- Job: the hollow link between shoulder and elbow of a 5 kg robot arm.
- Datum: centre of the shoulder's face. The elbow's face is parallel to it, 268 mm away on the same axis.
- Shoulder's face: 135 mm across, bore 108 mm, twelve M4 threads 9.5 mm deep on a 120 mm circle.
- Elbow's face: 112 mm across, bore 88 mm, ten M4 threads 9.5 mm deep on a 98 mm circle. Their axes lean 5° outward as they leave the face.
- On each face a 3 mm dowel stands 4 mm proud on the screw circle, half a step from the nearest screws.
- All screws are driven from the link's side.
- Worst bending: 240 N m at the shoulder, 130 N m at the elbow. Twist: 160 N m.
- Slack wiring inside needs 65 mm of clear bore.
- Indoors, in view, beside people.
- 600 a year.

Two wide flanges on a slimmer hollow middle suit a casting: A356, gravity cast on a sand core, with only the flanges milled and drilled. The tube tapers from 99 to 88 mm, as the moment falls toward the elbow, and its wall is about 5 mm. Stress is low: at the large end the section modulus is 33,000 mm³, so 240 N m gives 7 MPa. At the small end it is 25,600 mm³, so 130 N m gives 5 MPa, and 160 N m of twist gives 3 MPa in shear. Stiffness and sound casting set the wall, not strength. The bore follows the taper and never falls below 77 mm, which leaves the wiring room.

A 3 mm spigot centres each end, 0.12 mm under its bore, and the dowel only clocks it. The screw heads sit in countersunk recesses. At the shoulder, the 120 mm circle lets a driver pass the 112 mm elbow flange. A straight 8.2 mm cutter for the recesses there would graze that flange by 0.1 mm, so these need a piloted cutter on a 7 mm shank, brought in from the side between the flanges. From the elbow's 98 mm circle a straight driver would hit the 135 mm flange. Leaning 5°, its centre line passes about 4 mm outside. A straight 8.2 mm cutter would clear the rounded rim by only 0.15 mm, less than a casting varies, so the elbow's recesses take the same cutter on its 7 mm shank. The flange backs slope into the tube through 7 mm fillets.

CAD program (CadQuery, mm):

```python
"""Upper tube."""

import math
import cadquery as cq

LEAD = 0.5  # lead-in chamfers
LINK_PLAY = 0.12  # off the large spigots beside a bolted face
PILOT = 3  # length of a centring spigot
DOWEL_D = 3
DOWEL_L = 8
M4_CLEAR = 4.5
SUNK = 2  # DIN 7991 head, in diameters
FLANGE_HEAD, FLANGE_RECESS = 4 * SUNK, 8.2  # M4, in a drilled and countersunk recess

LEAN = 5  # flange screws lean outward where drill and driver must pass the tube's other flange
J2_PORT = dict(d=135, face=81, bore=108, count=12, circle=120, lean=0)
ELBOW_PORT = dict(d=112, face=68, bore=88, count=10, circle=98, lean=LEAN)
UPPER_ARM = 417
UPPER_PORTS = (J2_PORT, ELBOW_PORT)

length = UPPER_ARM - J2_PORT["face"] - ELBOW_PORT["face"]
tube_d = (99, 88)
flanges = (17, 16)
grips = (12, 8)
wall, edge, root = 5, 5, 7
slope = (7, 2)


def turned(*corners):
    """Solid of revolution about z, from corners (r, z)."""
    return cq.Workplane("XZ").polyline(corners).close().revolve(360, (0, 0, 0), (0, 1, 0))


def tube_bore(z):
    """Radius of the cored bore, which follows the taper."""
    run = (z - flanges[0]) / (length - sum(flanges))
    return (tube_d[0] + (tube_d[1] - tube_d[0]) * run) / 2 - wall


def rings(*heights):
    """Picks the circular edges at the given heights."""
    return lambda e: e.geomType() == "CIRCLE" and any(abs(e.Center().z - z) < 0.01 for z in heights)


r0, r1 = J2_PORT["d"] / 2, ELBOW_PORT["d"] / 2
low_spigot = (J2_PORT["bore"] - LINK_PLAY) / 2
high_spigot = (ELBOW_PORT["bore"] - LINK_PLAY) / 2
low_rim, low_root = flanges[0] - slope[0], flanges[0] + slope[0]
high_root, high_rim = length - flanges[1] - slope[1], length - flanges[1] + slope[1]

link = (
    turned(
        (tube_bore(-PILOT), -PILOT),
        (low_spigot - LEAD, -PILOT),
        (low_spigot, -PILOT + LEAD),
        (low_spigot, 0),
        (r0, 0),
        (r0, low_rim),
        (tube_d[0] / 2, low_root),
        (tube_d[1] / 2, high_root),
        (r1, high_rim),
        (r1, length),
        (high_spigot, length),
        (high_spigot, length + PILOT - LEAD),
        (high_spigot - LEAD, length + PILOT),
        (tube_bore(length + PILOT), length + PILOT),
    )
    .edges().filter(rings(low_rim, high_rim)).fillet(edge)
    .edges().filter(rings(low_root, high_root)).fillet(root)
)

# Where the two ports lie on the tube; their z points into it
ends = (cq.Location((0, 0, 0)), cq.Location((0, 0, length), (1, 0, 0), 180))

for end, port, flange, grip in zip(ends, UPPER_PORTS, flanges, grips):
    # flange screw holes
    r, wide = M4_CLEAR / 2, FLANGE_RECESS / 2
    deep = flange - grip - (FLANGE_RECESS - FLANGE_HEAD) / 2
    screw_hole = turned(
        (0, 6),
        (wide, 6),
        (wide, -deep),
        (r, -deep - (wide - r)),
        (r, -flange - 0.5),
        (0, -flange - 0.5),
    ).val()
    for k in range(port["count"]):
        place = (
            end
            * cq.Location((0, 0, 0), (0, 0, 1), (180 + 360 * k) / port["count"])
            * cq.Location((port["circle"] / 2, 0, 0), (0, 1, 0), port["lean"])
            * cq.Location((0, 0, flange))
        )
        link = link.cut(cq.Workplane(obj=screw_hole.moved(place)))

    # dowel hole
    r, depth = (DOWEL_D + 0.1) / 2, DOWEL_L / 2 + 0.5
    dowel_hole = turned(
        (0, -0.3),
        (r, -0.3),
        (r, depth),
        (0, depth + r * math.tan(math.radians(31))),
    ).val()
    place = end * cq.Location((port["circle"] / 2, 0, 0))
    link = link.cut(cq.Workplane(obj=dowel_hole.moved(place)))

result = link
```
